This shaft takes a belt's drive into a strain wave reducer at up to 5,200 rpm, with 0.63 N m and a belt load of 60 N at peak. Counting outward from the reducer's outer face, a 685 bearing (5 × 11 × 5) sits from −27 to −22 mm, a wave generator, which is glued on, from −15 to −4, with a 6 mm D-bore whose flat lies 2.6 mm from the axis and ends at −6.5, where the bore opens to a round 6.2 mm, a 688 bearing (8 × 16 × 5) from −2 to 3, and a pulley with a round 8 mm bore from 3 outward, its set screw at 9 or 10.5 mm depending on the joint. Both bearings are pressed on and have C3 clearance; two shafts go into each arm, 3,000 a year.

Everything here is round but for two flats, so it is turned from C45, the flats are milled and the two bearing seats ground. Blackening protects it.

The diameters fall toward the inner end, 8, 6 and 5 mm, so the wave generator and the 685 go on from there. A 10 mm collar from −4 to −2 mm stands between wave generator and 688 and locates both. It stays below the 688's 10.6 mm inner shoulder, so it touches only the inner ring.

The seats are 8 µm over nominal for the press fit, and the wave generator's seat is 5.97 mm to leave room for glue. Its flat runs to −6 mm; the pulley's runs from 5 mm to the shaft's end at 13.5 mm, so it serves both screw positions.

From 3 mm outward the shaft is 7.98 mm, so that the pulley slides on. If the 688's seat ran on at 8.008 mm to the shaft's end, it would be 8 µm over the pulley's bore. The pulley would have to be pressed on, and that could push the shaft inward through the 688, as the collar holds it only the other way. The seat tapers down to the smaller diameter over its last 0.25 mm, under the edge of the 688's inner ring.

Stress is low: 60 N × 10 mm on an 8 mm section is 12 MPa of bending, and the torque gives under 20 MPa in the 6 mm part.

The part in CadQuery (millimetres):

```python
"""Input shaft."""

import cadquery as cq

PLAY = 0.03
FLAT = 0.5
CUP_DEPTH = 22
B688_BORE, B688_WIDTH = 8, 5
B685_BORE, B685_WIDTH = 5, 5
GRIP = 0.008
CHAMFER = 0.25

WAVE_BORE, PILOT_END, INPUT_COLLAR, INPUT_END = 6, -CUP_DEPTH - B685_WIDTH, -2, 13.5
# The pulley slides on outside the 688; the seat tapers down to it, as a square step so low would be chamfered into a notch
PULLEY_START, PULLEY_PLAY, SEAT_TAPER = INPUT_COLLAR + B688_WIDTH, 0.02, 0.25

pilot, wave, seat = (B685_BORE + GRIP) / 2, (WAVE_BORE - PLAY) / 2, (B688_BORE + GRIP) / 2
stub = (B688_BORE - PULLEY_PLAY) / 2

# The half section, from radii and heights, with its square outside corners broken
profile = [
    (0, PILOT_END),
    (pilot - CHAMFER, PILOT_END), (pilot, PILOT_END + CHAMFER),
    (pilot, -CUP_DEPTH),
    (wave - CHAMFER, -CUP_DEPTH), (wave, -CUP_DEPTH + CHAMFER),
    (wave, -4),
    (5 - CHAMFER, -4), (5, -4 + CHAMFER),
    (5, INPUT_COLLAR - CHAMFER), (5 - CHAMFER, INPUT_COLLAR),
    (seat, INPUT_COLLAR),
    (seat, PULLEY_START - SEAT_TAPER),
    (stub, PULLEY_START),
    (stub, INPUT_END - CHAMFER), (stub - CHAMFER, INPUT_END),
    (0, INPUT_END),
]

piece = cq.Workplane("XZ").polyline(profile).close().revolve(360, (0, 0), (0, 1))

# wave generator flat
wave_flat = (
    cq.Workplane("YZ", origin=(WAVE_BORE / 2 - FLAT + 0.1, 0, -14.5))
    .rect(16, 17)
    .extrude(FLAT)
)

# pulley flat
pulley_flat = (
    cq.Workplane("YZ", origin=(B688_BORE / 2 - FLAT, 0, 9.5))
    .rect(16, 9)
    .extrude(FLAT + 0.1)
)

result = piece.cut(wave_flat).cut(pulley_flat)
```
